- Holds the root of a drone's arm between two frame plates, and lets the arm be withdrawn with both plates on.
- Datum: the arm's axis, with distances from the frame's centre. The plates' inner faces are 25 mm above and below the axis.
- Arm: carbon tube, 40 mm outside, 37 mm bore, starting at 100 mm. It has a 4.1 mm locating hole on top at 121 mm.
- Both plates have M4 clearance holes at 105 and 137 mm, 16 mm each side of the axis. The upper one also has one at 121 mm on the axis, and 8 mm access holes at 110 and 132 mm, 27.5 mm to the left.
- Leads with a 21 x 10.5 mm plug pass through the tube's end.
- Room along the arm: 90 to 154 mm.
- Load: 211 N upward at 925 mm.
- Sheltered from spray; 1,200 a year.

At the middle of the grip the thrust makes 211 x 0.803 = 169 N m. The bore holds 44 mm of tube, and its pressures act about 29 mm apart, so each end bears 5.8 kN. That asks for a stiff, close bore: 40.05 mm in a 6061-T6 block, 46 mm long and 45 mm wide, that fills the 50 mm between the plates.

A 2 mm lip stops the tube, and its 36 mm opening passes the plug. The block is slit on one side only, through a lug with two M4 pinch screws under the access holes, so an arm is released from above. A fifth M4 thread on top takes the screw whose tip enters the tube's hole and fixes its angle.

The plate threads are blind, 7 mm deep, and stop short of the bore. The block is milled in four set-ups, with the slit sawn last so that the bore stays round.

The model, in FreeCAD:

```python
"""Root clamp. The origin is on the arm's axis in the block's inner face, 98 mm from the frame's centre; X points outward, Y to the left and Z up."""

import math
import FreeCAD as App
import Part
from FreeCAD import Vector

PITCH = {3: 0.5, 4: 0.7, 5: 0.8, 6: 1.0, 10: 1.5}
CLEAR = {3: 3.4, 4: 4.5, 5: 5.5}
DRILL_POINT = 140
LEAD_IN = 0.5
FRAME_GAP = 50
CLAMP_L = 46
CLAMP_W = 45
CLAMP_LIP = 2
CLAMP_BORE = 40.05
CLAMP_LUG_Y, CLAMP_LUG_H, SLIT = 32.5, 18, 1.5
CLAMP_HOLES = [(x, y) for x in (7, 39) for y in (-16, 16)]
CLAMP_PINCH = [(12, 27.5), (34, 27.5)]
CLAMP_KEY_X = CLAMP_L / 2
CLAMP_TAP = 7
SLEEVE_WAY = 36
UP, DOWN = Vector(0, 0, 1), Vector(0, 0, -1)


def tan(degrees):
    return math.tan(math.radians(degrees))


def facing(origin, z):
    """The place at origin whose Z points that way."""
    return App.Placement(Vector(*origin), App.Rotation(UP, Vector(z)))


def turn(points, place):
    """Revolves a half section (radius, z) about the Z of a place."""
    corners = [Vector(r, 0, z) for r, z in points]
    section = Part.Face(Part.makePolygon(corners + corners[:1]))
    solid = section.revolve(Vector(0, 0, 0), UP, 360)
    return solid.transformed(place.toMatrix())


def hole(d, depth, origin=(0, 0, 0), along=DOWN):
    return Part.makeCylinder(d / 2, depth, Vector(*origin), along)


def block(x, y, z):
    """A box between two values on each axis."""
    return Part.makeBox(x[1] - x[0], y[1] - y[0], z[1] - z[0], Vector(x[0], y[0], z[0]))


def core_depth(m, depth):
    """How deep the tap drill goes under a blind thread."""
    return depth + 2 * PITCH[m]


def tapped(m, depth, origin=(0, 0, 0), along=DOWN):
    """A blind thread, with its tap drill and the drill's point."""
    core, deep = (m - PITCH[m]) / 2, core_depth(m, depth)
    return turn([(0, 0), (m / 2, 0), (m / 2, depth), (core, depth), (core, deep), (0, deep + core / tan(DRILL_POINT / 2))], facing(origin, along))


def seat(d, depth, origin, along, lead=LEAD_IN):
    """A bore with a lead-in at its mouth."""
    return turn([(0, 0), (d / 2 + lead, 0), (d / 2, lead), (d / 2, depth), (0, depth)], facing(origin, along))


top = FRAME_GAP / 2
clamp = block((0, CLAMP_L), (-CLAMP_W / 2, CLAMP_W / 2), (-top, top))
clamp = clamp.fuse(block((0, CLAMP_L), (0, CLAMP_LUG_Y), (-CLAMP_LUG_H / 2, CLAMP_LUG_H / 2))).removeSplitter()
clamp = clamp.cut(seat(CLAMP_BORE, CLAMP_L - CLAMP_LIP, (CLAMP_L, 0, 0), Vector(-1, 0, 0)))
clamp = clamp.cut(hole(SLEEVE_WAY, CLAMP_L, along=Vector(1, 0, 0)))
clamp = clamp.cut(block((0, CLAMP_L), (0, CLAMP_LUG_Y), (-SLIT / 2, SLIT / 2)))
for x, y in CLAMP_HOLES:
    clamp = clamp.cut(tapped(4, CLAMP_TAP, (x, y, top), DOWN))
    clamp = clamp.cut(tapped(4, CLAMP_TAP, (x, y, -top), UP))
for x, y in CLAMP_PINCH:
    clamp = clamp.cut(hole(CLEAR[4], top, (x, y, 0), UP))
    clamp = clamp.cut(hole(4, top, (x, y, 0), DOWN))
clamp = clamp.cut(hole(4, top, (CLAMP_KEY_X, 0, 0), UP))  # this screw's tip keys the tube

result = clamp.removeSplitter()
Part.show(result)
```
